A rubber-covered film roller turns upright on a fixed stub. This part closes the roller's lower end and seats its bearing.

- Roller: aluminium tube, 70 mm outside, bored 62.0 mm to a depth of 22 mm, then 60 mm
- Bearing: 6003, 17 x 35 x 10 mm, flush with the roller's end; its inner ring is 22.8 mm across and stands on the stub
- The roller's weight, about 40 N, rests on the bearing's outer ring
- Film pull: about 140 N sideways at this end
- Speed: 400 rpm, indoors, between warm and cold halls
- No torque passes here; the drive is at the other end
- It need never come out again

Build rate: 600 a year.

Two fits have to run true to each other: the tube's bore outside and the bearing inside. Turning makes both in a short plug. It is 6061-T6, so it grows with the aluminium tube, and a cold hall does not loosen it.

The outside is 62.1 mm, a press fit of 0.1 mm in the 62 mm bore. No pin or glue is needed, since no torque passes. The plug is 22 mm long and fills the counterbore, which keeps it square.

The seat is 10 mm deep, so the bearing lies flush. Once the plug is in the tube, the seat is 0.016 mm under the bearing's 35 mm, so the outer ring cannot creep. Above it the bore narrows to 28 mm. That shoulder rests on the outer ring and carries the roller's weight, while it clears the 22.8 mm inner ring by 2.6 mm all round.

In the loose plug the seat is turned to 35.00 mm. Pressed into the tube's 4 mm wall, the plug is squeezed at about 11 MPa, which closes the seat by 0.016 mm, to 34.984 mm. If it were turned to 34.984 mm, the bearing would sit 0.032 mm tight and lose its running clearance. The bearing goes in after the plug is in the tube.

Chamfers of 0.5 mm lead in both press fits.

The part in build123d (millimetres):

```python
"""Roller foot."""

import math
from build123d import *

BEARINGS = {"6001": (12, 17.1, 28, 8), "6003": (17, 22.8, 35, 10), "6005": (25, 32, 47, 12),  # bore, inner ring, outside, width
            "6203": (17, 24.4, 40, 12), "6204": (20, 28.6, 47, 14), "6205": (25, 33.6, 52, 15)}
TIGHT = 0.05
SEAT_FIT = 0.016
SEAT_CLOSING = 0.016  # the press fit in the tube closes the seat by this much
ROLLER_SEAT = 62
SEAT_L = 22


def outline(points, plane=Plane.XY):
    """A sketch from its corners (u, v) or (u, v, radius)."""
    spots, corners, edges = [Vector(p[0], p[1]) for p in points], [], []
    for k, (spot, point) in enumerate(zip(spots, points)):
        if len(point) < 3 or not point[2]:
            corners.append([spot])
            continue
        back, on = (spots[k - 1] - spot).normalized(), (spots[(k + 1) % len(spots)] - spot).normalized()
        half = math.radians(back.get_angle(on)) / 2
        reach, sag = point[2] / math.tan(half), point[2] * (1 / math.sin(half) - 1)
        corners.append([spot + back * reach, spot + (back + on).normalized() * sag, spot + on * reach])
    for before, corner in zip(corners[-1:] + corners, corners):
        if (corner[0] - before[-1]).length > 1e-5:
            edges.append(Edge.make_line(before[-1], corner[0]))
        if len(corner) == 3:
            edges.append(Edge.make_three_point_arc(*corner))
    return plane * Face(Wire(edges))


def turned(profile, mode=Mode.ADD):
    """Revolves corners (r, z) or (r, z, chamfer) about z."""
    spots, points = [Vector(p[0], p[1]) for p in profile], []
    for k, (spot, point) in enumerate(zip(spots, profile)):
        ends = [spot + (spots[n % len(spots)] - spot).normalized() * point[2] for n in (k - 1, k + 1)] if len(point) > 2 else [spot]
        points += [(p.X, p.Y) for p in ends]
    revolve(outline(points, Plane.XZ), Axis.Z, mode=mode)


_, _, outer, width = BEARINGS["6003"]
seat, rim = (outer - SEAT_FIT + SEAT_CLOSING) / 2, ROLLER_SEAT / 2 + TIGHT
with BuildPart() as foot:
    turned([(seat, 0, 0.5), (rim, 0, 0.5), (rim, SEAT_L, 0.5), (14, SEAT_L), (14, width), (seat, width)])

result = foot.part
```
